Three upright spindles in a wafer machine hold wafers by vacuum, and each needs this housing. Heights count from its mounting face.

- Below: a pedestal with four M5 threads on a 78 mm circle. In two of the three places a wet sheet lies between, and no water may pass down.
- Motor ring: hangs from this part by four M4 screws on a 54 mm circle and centres with a 64 mm spigot 2 mm high.
- Shaft: bearings 20 x 42 x 12 mm at 42 to 54 and 76 to 88. Between them turns a hard ground sleeve, 25 mm across, with a vacuum hole at 65.
- A 2 mm high spring above the lower bearing preloads both.
- Vacuum comes by an M5 fitting from the rear.
- A rubber ring on the shaft seals on a flat face at 88, out to 60 mm diameter.
- The coupling's screw is at height 26, 9.5 mm off centre.
- Up to 3,000 rpm; 12 N sideways at height 111.
- 60 a year.

Vacuum has to cross from a fixed fitting to a turning shaft. Two lip seals, 25 x 32 x 4 mm, run on the ground sleeve either side of its hole, at no more than π x 0.025 x 50 = 3.9 m/s. Between their seats a 27 mm bore leaves a 1 mm ring of space, which a cross hole joins to the M5 thread.

The part is turned from 303 stainless, which machines freely and can stand wet without a coat. The upper bearing is located in a tight 41.995 mm seat. The lower one slides in 42.010 mm, so the spring sets the preload whatever the lengths. Both are ground in one holding.

The 90 mm flange has a rebate 1.2 mm deep under its rim. There a 1.5 mm O-ring is squeezed by a fifth against the wet sheet. The nose ends in a flat face 61 mm across for the rubber ring, and an 8.5 mm hole gives a key access to the coupling. A rubber plug then shuts that hole against water. The four M5 screws stand inside the O-ring, so over a wet sheet each has a bonded sealing washer, 10 mm across, under its head.

The model, in build123d:

```python
"""Spindle housing."""

import math
from build123d import *

def circle_of(diameter, first=0, count=4):
    turns = [math.radians(first + k * 360 / count) for k in range(count)]
    return [(diameter / 2 * math.cos(a), diameter / 2 * math.sin(a)) for a in turns]


PITCH = {3: 0.5, 4: 0.7, 5: 0.8, 6: 1, 8: 1.25, 10: 1.5, 12: 1.75, 16: 2}
CLEAR = {3: 3.4, 4: 4.5, 5: 5.5, 6: 6.6, 8: 9, 10: 11}
MIDDLE = [(0, 0)]
BEARING_SEAT = 41.995
SLIDING_SEAT = 42.01
SPRING_ROOM = 2
SHOULDER_BORE = 35
SEAL = (32, 4)
KEY_WAY = (9.5, 26)
CARTRIDGE_BOLTS = circle_of(78)
FLANGE_SCREWS = circle_of(54)
REAR_BEARING = 42
FRONT_BEARING = 76
PORT_Z = 65
CHUCK = 62
SEAL_LAND = 25
TURN_TO = {"z": (0, 0, 0), "-z": (180, 0, 0), "y": (-90, 0, 0), "-y": (90, 0, 0), "x": (0, 90, 0), "-x": (0, -90, 0)}


def point(across, level, axis):
    a, b = across
    return {"x": (level, a, b), "y": (a, level, b), "z": (a, b, level)}[axis[-1]]


def spots(points, level, axis):
    """Places at that level whose own z looks along the axis."""
    return [Location(point(p, level, axis), TURN_TO[axis]) for p in points]


def rods(d, span, points=MIDDLE, axis="z", mode=Mode.ADD):
    with Locations(spots(points, sum(span) / 2, axis)):
        Cylinder(d / 2, abs(span[1] - span[0]), mode=mode)


def holes(d, span, points=MIDDLE, axis="z"):
    rods(d, span, points, axis, Mode.SUBTRACT)


def blind(d, span, points=MIDDLE, axis="z"):
    """Drilled from the first level to the second, with the drill's point beyond."""
    holes(d, span, points, axis)
    with Locations(spots(points, span[1], axis if span[1] > span[0] else "-" + axis)):
        Cone(d / 2, 0, d / 2 / math.tan(math.radians(59)), align=(Align.CENTER, Align.CENTER, Align.MIN), mode=Mode.SUBTRACT)


def tapped(d, span, points=MIDDLE, axis="z"):
    """A blind thread, drilled three pitches deeper."""
    blind(d - PITCH[d], (span[0], span[1] + math.copysign(3 * PITCH[d], span[1] - span[0])), points, axis)
    holes(d, span, points, axis)


def outline(corners, plane=Plane.XY):
    """A closed sketch; a corner's third number is its radius."""
    with BuildSketch(plane) as sketch:
        with BuildLine():
            Polyline([c[:2] for c in corners], close=True)
        make_face()
        for c in corners:
            if len(c) > 2:
                fillet(sketch.vertices().sort_by_distance((c[0], c[1], 0))[0], c[2])
    return sketch.sketch


def turned(profile, mode=Mode.ADD):
    """Revolves corners given as (diameter, z)."""
    revolve(outline([(d / 2, z) for d, z in profile], Plane.XZ), Axis.Z, mode=mode)


NOSE = FRONT_BEARING + 12
SPACER_ENDS = (REAR_BEARING + 12, FRONT_BEARING)
SHOULDERS = (SPACER_ENDS[0] + SPRING_ROOM, FRONT_BEARING)
SEAL_Z, O_RING_GAP = (SHOULDERS[0], FRONT_BEARING - 2), 1.2  # the 1.5 mm O-ring is squeezed by a fifth
FRONT_SEAT = [(43, NOSE), (BEARING_SEAT, NOSE - 0.5), (BEARING_SEAT, SHOULDERS[1]), (SHOULDER_BORE, SHOULDERS[1])]
REAR_SEAT = [(SLIDING_SEAT, SHOULDERS[0]), (SLIDING_SEAT, REAR_BEARING), (44, REAR_BEARING - 1), (44, 2), (64, 2), (64, 0.5)]
SEAL_SEATS = [(SHOULDER_BORE, SEAL_Z[1]), (SEAL[0], SEAL_Z[1]), (SEAL[0], SEAL_Z[1] - SEAL[1]), (SEAL_LAND + 2, SEAL_Z[1] - SEAL[1]),
              (SEAL_LAND + 2, SEAL_Z[0] + SEAL[1]), (SEAL[0], SEAL_Z[0] + SEAL[1]), (SEAL[0], SEAL_Z[0])]
HOUSING = [(65, 0), (86.4, 0), (86.4, O_RING_GAP), (89.4, O_RING_GAP), (90, 1.5), (90, 9.5), (89, 10), (63.96, 10),
           (63.96, FRONT_BEARING), (CHUCK, FRONT_BEARING + 1), (CHUCK, NOSE - 0.5), (CHUCK - 1, NOSE), *FRONT_SEAT, *SEAL_SEATS, *REAR_SEAT]

with BuildPart() as housing:
    turned(HOUSING)
    holes(CLEAR[5], (0, 10), CARTRIDGE_BOLTS)
    tapped(4, (2, 12), FLANGE_SCREWS)
    holes(4.2, (0, 32), [(0, PORT_Z)], "y")
    holes(5, (24, 32), [(0, PORT_Z)], "y")
    holes(8.5, (0, 32), [KEY_WAY], "y")  # for the coupling's key

result = housing.part
```
